- Removable front of a mower's electronics cover; carries two lamps.
- Datum: middle of the deck's front edge, on the deck's top.
- Deck: the edge runs straight to 142 mm each side, then back to a corner 44 mm behind and 278 mm out. Two M5 screws come up through it, 20 mm behind and 120 mm each side.
- Cover behind: its side edges rise from those corners to a point 6 mm ahead of the datum, 224 mm out and 154 mm up. Its roof starts 55 mm behind the datum, 161 mm up, and rises rearward at 6.5 degrees. Two M5 threads for this panel lie just under the roof's plane, 39 mm behind and 203 mm each side.
- Lamps: face 127.6 x 26.6 mm, two M5 threads 52 mm apart, centred 208 mm out and 73 mm up, tops leaning 26 degrees inward.
- Rain must stay out. 300 a year.

The neighbours' edges describe flat facets, so the panel can be folded from one sheet without a mould. I use 1.5 mm DC01, which bends to a 1.5 mm inside radius without cracking.

The middle face has four bends: a wing on each side, turned back by about 18 degrees, a roof strip along the top, and a chin along the bottom. The wings carry the lamps and end at the cover's side edges. Wings and roof strip meet in two short seams with a gap of about 0.3 mm, to be welded shut.

The roof strip reaches back to within 0.5 mm of the cover's roof and takes two screws in 5.5 mm holes. The chin lies on the deck, 32 mm deep and 268 mm wide. Its 6.4 mm holes hold clinch nuts for the screws from below, so no heads show along the bottom edge. Each lamp gets a 128 x 27 mm opening and two 5.5 mm holes.

Left bare, the panel's joints would let the rain in. The wings' lower edges end 1.4 mm above the deck, and the middle face's 2.5 mm beside the chin; the joints to the cover are open by 0.3 to 0.5 mm, and those round the lamps by 0.2 mm. I close them all with a 4 mm bead of neutral-cure silicone, which gives off no acid to rust the steel. It is laid at assembly along the deck's edge from corner to corner, along the joints to the cover's sides and roof, and round each lamp. The lamps' beads stay; the rest is cut when the panel comes off, and laid anew when it goes back on.

The part in build123d (millimetres):

```python
"""Nose panel. x runs rearward, y to the machine's right and z up; the datum, the middle of the deck's front edge, lies at (-240, 0, 474)."""

import math
from build123d import *

LEFT, RIGHT = SIDES = (-1, 1)
CLEAR = {3: 3.4, 4: 4.5, 5: 5.5, 6: 6.6, 8: 9, 10: 11, 12: 13}
RAIL_Z = 430
RAIL = 40
FRAME_Z = RAIL_Z + RAIL
DECK = 4
DECK_Z = FRAME_Z + DECK
SKIN = 1.5
STRIP_X = -185
RIDGE_X = 252
LAMP_AT, LAMP_LEAN, LAMP_L, LAMP_W, LAMP_EARS = (208, 547), 26, 128, 27, 52
STRIP_SCREW = (-201, 203)
CHIN_SCREW = (-220, 120)


class Block(BasePartObject):
    """A box between two values on each axis, its upright edges rounded by radius."""

    def __init__(self, xs, ys, zs, radius=0, mode=Mode.ADD):
        box = Solid.make_box(*(abs(b - a) for a, b in (xs, ys, zs)), Plane((min(xs), min(ys), min(zs))))
        super().__init__(box.fillet(radius, box.edges().filter_by(Axis.Z)) if radius else box, mode=mode)


class Barrel(BasePartObject):
    """A cylinder about z between two heights."""

    def __init__(self, diameter, z0, z1, mode=Mode.ADD):
        super().__init__(Solid.make_cylinder(diameter / 2, abs(z1 - z0), Plane((0, 0, min(z0, z1)))), mode=mode)


def facet(a, b, c):
    """The plane through three corners, its normal away from the middle of the body."""
    normal = (Vector(b) - Vector(a)).cross(Vector(c) - Vector(a))
    return Plane(a, z_dir=normal if normal.dot(Vector(a) - Vector(100, 0, 500)) > 0 else -normal)


def on(plane, x=None, y=None, z=None):
    """The point of a plane that has the two given coordinates."""
    known = Vector(x or 0, y or 0, z or 0)
    along = Vector(x is None, y is None, z is None)
    return known + along * (plane.z_dir.dot(plane.origin - known) / plane.z_dir.dot(along))


def meet(a, b, c):
    """The corner that three planes share."""
    terms = [q.z_dir.cross(r.z_dir) * p.z_dir.dot(p.origin) for p, q, r in ((a, b, c), (b, c, a), (c, a, b))]
    return (terms[0] + terms[1] + terms[2]) / a.z_dir.dot(b.z_dir.cross(c.z_dir))


def flipped(corners):
    return [Vector(c.X, -c.Y, c.Z) for c in map(Vector, corners)]


def other_hand(plane):
    return Plane(mirrored(LEFT, plane.origin), z_dir=mirrored(LEFT, plane.z_dir))


def whole(half):
    """A facet that spans the middle, from its corners on the right."""
    return [*map(Vector, half), *flipped(half[::-1])]


def folded(facets, bends, thickness, radius, seams=(), beside=None, gap=0.4):
    """A hollow body of sheet from the corners of its outer facets. Pairs in bends are joined by a bend; pairs in seams meet corner to corner,
    and beside gives the planes of a neighbouring piece that seams may name."""
    flats = {name: [Vector(c) for c in corners] for name, corners in facets.items()}
    centre = {name: sum(corners, Vector()) / len(corners) for name, corners in flats.items()}
    middle, normal, folds = sum(centre.values(), Vector()) / len(centre), {}, []
    for name, corners in flats.items():
        n = sum(((p - centre[name]).cross(q - centre[name]) for p, q in zip(corners, corners[1:] + corners[:1])), Vector()).normalized()
        normal[name] = n if n.dot(centre[name] - middle) > 0 else -n
    for name, plane in (beside or {}).items():
        centre[name], normal[name] = plane.origin, plane.z_dir
    for a, b in (*bends, *seams):
        axis, angle = normal[a].cross(normal[b]).normalized(), normal[a].get_angle(normal[b])
        corner = meet(Plane(centre[a], z_dir=normal[a]), Plane(centre[b], z_dir=normal[b]), Plane((0, 0, 0), z_dir=axis))
        slope = math.tan(math.radians(angle / 2))
        setback = (radius + thickness) * slope if (a, b) in bends else thickness * slope + gap / 2
        lines = []
        for name, inward in ((a, normal[a].cross(axis)), (b, axis.cross(normal[b])))[:1 + (b in flats)]:
            depth, kept = [(c - corner).dot(inward) - setback for c in flats[name]], []
            for p, q, u, v in zip(flats[name], flats[name][1:] + flats[name][:1], depth, depth[1:] + depth[:1]):
                kept += [p] * (u >= 0) + ([p + (q - p) * (u / (u - v))] if u * v < 0 else [])
            flats[name] = kept
            lines.append((name, corner + inward * setback, inward))
        if (a, b) in bends:
            folds.append((axis, angle, lines))
    solids = [Solid.extrude(Face(Wire.make_polygon(corners)), -normal[name] * thickness) for name, corners in flats.items()]
    for axis, angle, lines in folds:
        spans = [[c.dot(axis) for c in flats[name] if abs((c - start).dot(inward)) < 1e-5] for name, start, inward in lines]
        (name, start, _), low, high = lines[0], max(map(min, spans)), min(map(max, spans))
        p, q, down = start + axis * low, start + axis * high, -normal[name]
        cut = Face(Wire.make_polygon([p, q, q + down * thickness, p + down * thickness]))
        solids.append(Solid.revolve(cut, angle, Axis(p + down * (radius + thickness), axis)))
    return solids[0].fuse(*solids[1:], tol=1e-4)


def mirrored(side, point):
    return Vector(point.X, side * point.Y, point.Z)


def upon(side, plane, point):
    """On a facet of the right side or on its mirror image: z points out of it, x runs level."""
    normal = mirrored(side, plane.z_dir)
    return Plane(mirrored(side, point), x_dir=Vector(0, 0, 1).cross(normal), z_dir=normal).location


SILL = Plane.XY.offset(DECK_Z)
NOSE = facet((-240, 0, DECK_Z), (-240, 142, DECK_Z), (-267, 0, 626))
WING = facet((-240, 142, DECK_Z), (-196, 278, DECK_Z), (-245, 225, 626))
FLANK = facet((-196, 278, DECK_Z), (126, 320, DECK_Z), (-245, 225, 626))
ROOF = facet((-245, 0, 628), (RIDGE_X, 0, 685), (RIDGE_X, 208, 685))
LAMPS = [upon(s, WING, on(WING, None, *LAMP_AT)) * Rot(0, 0, -s * LAMP_LEAN) for s in SIDES]
STRIP_SCREWS = [upon(s, ROOF, on(ROOF, *STRIP_SCREW)) for s in SIDES]

low, high = [meet(NOSE, WING, SILL), meet(WING, FLANK, SILL)], [meet(NOSE, WING, ROOF), meet(WING, FLANK, ROOF)]
wing, chin = [*low, *high[::-1]], on(SILL, CHIN_SCREW[0] + 12, CHIN_SCREW[1] + 14)
# The gaps to the deck, the cover and the lamps are closed with neutral-cure silicone at assembly
with BuildPart() as panel:
    add(folded({
        "face": whole([low[0], high[0]]),
        "right": wing, "left": flipped(wing),
        "strip": whole([*high, meet(ROOF, FLANK, Plane.YZ.offset(STRIP_X - 0.5))]),
        "chin": whole([Vector(low[0].X, chin.Y, DECK_Z), chin]),
    }, [("face", "right"), ("face", "left"), ("face", "strip"), ("face", "chin")], SKIN, SKIN,
        [(a, b) for hand in ("right", "left") for a, b in ((hand, "strip"), (hand, "deck"), (hand, hand + " flank"), ("strip", hand + " flank"))],
        {"deck": -SILL, "right flank": FLANK, "left flank": other_hand(FLANK)}))
    with Locations(*LAMPS):
        Block((-LAMP_W / 2, LAMP_W / 2), (-LAMP_L / 2, LAMP_L / 2), (-3, 1), 3, Mode.SUBTRACT)
        with Locations((-LAMP_EARS / 2, 0), (LAMP_EARS / 2, 0)):
            Barrel(CLEAR[5], -3, 1, Mode.SUBTRACT)
    with Locations(*STRIP_SCREWS):
        Barrel(CLEAR[5], -3, 1, Mode.SUBTRACT)
    with Locations(*[(CHIN_SCREW[0], side * CHIN_SCREW[1], DECK_Z) for side in SIDES]):
        Barrel(6.4, -1, 3, Mode.SUBTRACT)

result = panel.part
```
